Each ±7 kV needle of an ionizing bar needs a holder that comes out by hand with a push and a quarter turn, bears 1 N m against its end stops and 0.5 MPa of air, and sheathes the needle with 8 L/min at 0.2 MPa. Taking heights from the inner face of the socket's 2 mm floor, that floor has a 7.9 mm hole with a slot 3.8 × 11.9 mm along the bar, and on it stand 0.5 mm catches and 2.2 mm posts, set for locking clockwise as seen from the needle's point; a 12.2 mm seal bore lies 2 to 5.7 mm below, the rail's face 6.8 mm below, and a 5.4 mm seal bore starts 7.4 mm above. The holder carries a 3 mm steel shank, waisted to 2.2 mm, with a 1 mm needle whose point is 13.6 mm below; it meets ozone, fingers and fortnightly wiping, and 40,000 are made a year.

Two lugs, 3.5 mm wide and 2.2 mm high, pass the slot, ride over the catches on a 0.5 mm chamfer and stop at the posts. At 4.8 mm radius, 1 N m puts 1000 / (2 × 4.8) = 104 N on each, or 14 MPa in shear. Air pushes the holder out with 0.5 × π/4 × (12.2² − 5.4²) = 47 N, which keeps the lugs behind the catches. The cup sits 0.7 mm off the rail, enough to push in over them.

The 0.6 mm metering hole is at right angles to the lugs, so it faces the open slot once locked. Air leaves through a bore round the needle.

The 25 mm cup has four undercut finger grips. Its rim stands 3 mm beyond the point, and four ribs leave only an 8 mm opening against a thumb.

The 9.7 mm groove squeezes a 1.5 mm ring by 17%. PBT-GF30 V0 insulates, and moulded round the shank it locks into the waist.

CAD program (FreeCAD, mm):

```python
"""Emitter holder. A quarter-turn cartridge, moulded round its shank: air enters by the side hole and leaves round the needle.

Drawn as locked, with X along the bar. Z runs up from the cup's rim; the inner face of the socket's floor lies at Z = 16.6 (LUG_Z).
"""

import math

import FreeCAD as App
import Part
from FreeCAD import Vector

WALL, DRAFT, PLAY = 2, 0.6, 0.2
GLAND_W = 2
CUP_D = 25
CUP_H = 9.1
RIM_R = 0.6
FACET_ANGLE, FACET_DEEP = 24, 1  # undercut finger grips, which lie along the bar when the cartridge is locked
GUARD_R, GUARD_T = 4, 1.2  # four ribs keep a thumb off the point
SOCKET_D, NECK_D, STALK_D, LUG_R, LUG_W, LUG_H = 12.2, 9.7, 7.6, 5.8, 3.5, 2.2
SHEATH_Z, NECK_Z, COLLAR_Z, LUG_Z, SHANK_Z, STALK_Z, SEAL_Z = 5, 10.9, 13.8, 16.6, 20, 24.6, 27
CATCH_H = 0.5
ORIFICE_D, ORIFICE_Z = 0.6, 16  # meters 8 L/min at 0.2 MPa
SHANK_D, SHANK_L, SHANK_HEAD, SHANK_SEAL = 3, 9.3, 3.8, 5.4
WAIST_D, WAIST = 2.2, (2.5, 3.5)  # keys the shank in the moulding
BARREL_D = 1.8
BARREL_L = 3

AXIS = Vector(0, 0, 1)


def drafted(x1, x2, width, z, length):
    """Extrudes a rectangle down from a height, narrowing by the mould's draft."""
    wires = []
    for depth in (0, length):
        inset = depth * math.tan(math.radians(DRAFT))
        a, b, y = x1 + inset, x2 - inset, width / 2 - inset
        corners = [(a, -y), (b, -y), (b, y), (a, y), (a, -y)]
        wires.append(Part.makePolygon([Vector(px, py, z - depth) for px, py in corners]))
    return Part.makeLoft(wires, True, True)


def upright(profile, y=0):
    """A face parallel to the XZ plane from (x, z) points."""
    return Part.Face(Part.makePolygon([Vector(px, y, pz) for px, pz in [*profile, profile[0]]]))


def turned(profile):
    """A solid of revolution from (radius, z) points."""
    return upright(profile).revolve(Vector(0, 0, 0), AXIS, 360)


SHANK_PROFILE = [(BARREL_D / 2, -BARREL_L), (BARREL_D / 2, 0), (SHANK_D / 2 - 0.2, 0), (SHANK_D / 2, 0.5),
                 (SHANK_D / 2, WAIST[0]), (WAIST_D / 2, WAIST[0]), (WAIST_D / 2, WAIST[1]), (SHANK_D / 2, WAIST[1]),
                 (SHANK_D / 2, SEAL_Z - SHANK_Z), (SHANK_HEAD / 2, SEAL_Z - SHANK_Z), (SHANK_HEAD / 2, SHANK_L - 1.3), (0.6, SHANK_L)]
drilled = True

cup, collar, nose, floor, barrel_z = CUP_D / 2, SOCKET_D / 2 - 0.15, SHANK_SEAL / 2 - PLAY, CUP_H - WALL, SHANK_Z - BARREL_L

lug = upright([(-LUG_W / 2, LUG_Z),
               (LUG_W / 2 - CATCH_H, LUG_Z), (LUG_W / 2, LUG_Z + CATCH_H),  # leads onto the catch; the square edge locks
               (LUG_W / 2, LUG_Z + LUG_H), (-LUG_W / 2, LUG_Z + LUG_H)]).extrude(Vector(0, -collar, 0))
ring = Part.makeCylinder(LUG_R, STALK_Z).cut(Part.makeCylinder((STALK_D - 1) / 2, STALK_Z))
lug = lug.common(ring)
lugs = [lug.rotated(Vector(0, 0, 0), AXIS, angle) for angle in (0, 180)]

part = turned([(cup - 1.7, 0), (cup, 0), (cup, CUP_H - 0.2), (collar, CUP_H), (collar, NECK_Z), (NECK_D / 2, NECK_Z),
               (NECK_D / 2, NECK_Z + GLAND_W), (collar, NECK_Z + GLAND_W), (collar, COLLAR_Z), (STALK_D / 2, COLLAR_Z),
               (STALK_D / 2, SHANK_Z - 1), (3, SHANK_Z), (3, STALK_Z - 1.5), (nose, STALK_Z - 1), (nose, STALK_Z), (0, STALK_Z),
               (0, barrel_z), (1.05, barrel_z), (1.2, SHEATH_Z), (2.1, SHEATH_Z), (3, floor), (cup - 1.9, floor)])
part = part.makeFillet(RIM_R, [e for e in part.Edges if type(e.Curve) == Part.Circle
                               and round(e.CenterOfMass.z, 1) in (0, round(floor, 1))])

guard = drafted(GUARD_R, cup - 1.2, GUARD_T, floor, floor - 1)
guards = [guard.rotated(Vector(0, 0, 0), AXIS, angle) for angle in (0, 90, 180, 270)]
part = part.multiFuse(lugs + guards).removeSplitter()

shank = turned([(0, -BARREL_L), *SHANK_PROFILE, (0, SHANK_L)])
part = part.cut(shank.translated(Vector(0, 0, SHANK_Z)))

facet = upright([(cup + 0.1, 0), (cup + 0.1, CUP_H), (cup - FACET_DEEP, CUP_H)], -cup / 2).extrude(Vector(0, cup, 0))
for angle in (FACET_ANGLE, -FACET_ANGLE):
    for turn in (angle, angle + 180):
        part = part.cut(facet.rotated(Vector(0, 0, 0), AXIS, turn))

if drilled:
    part = part.cut(Part.makeCylinder(ORIFICE_D / 2, STALK_D, Vector(0, 0, ORIFICE_Z), Vector(-1, 0, 0)))

result = part.removeSplitter()
Part.show(result)
```
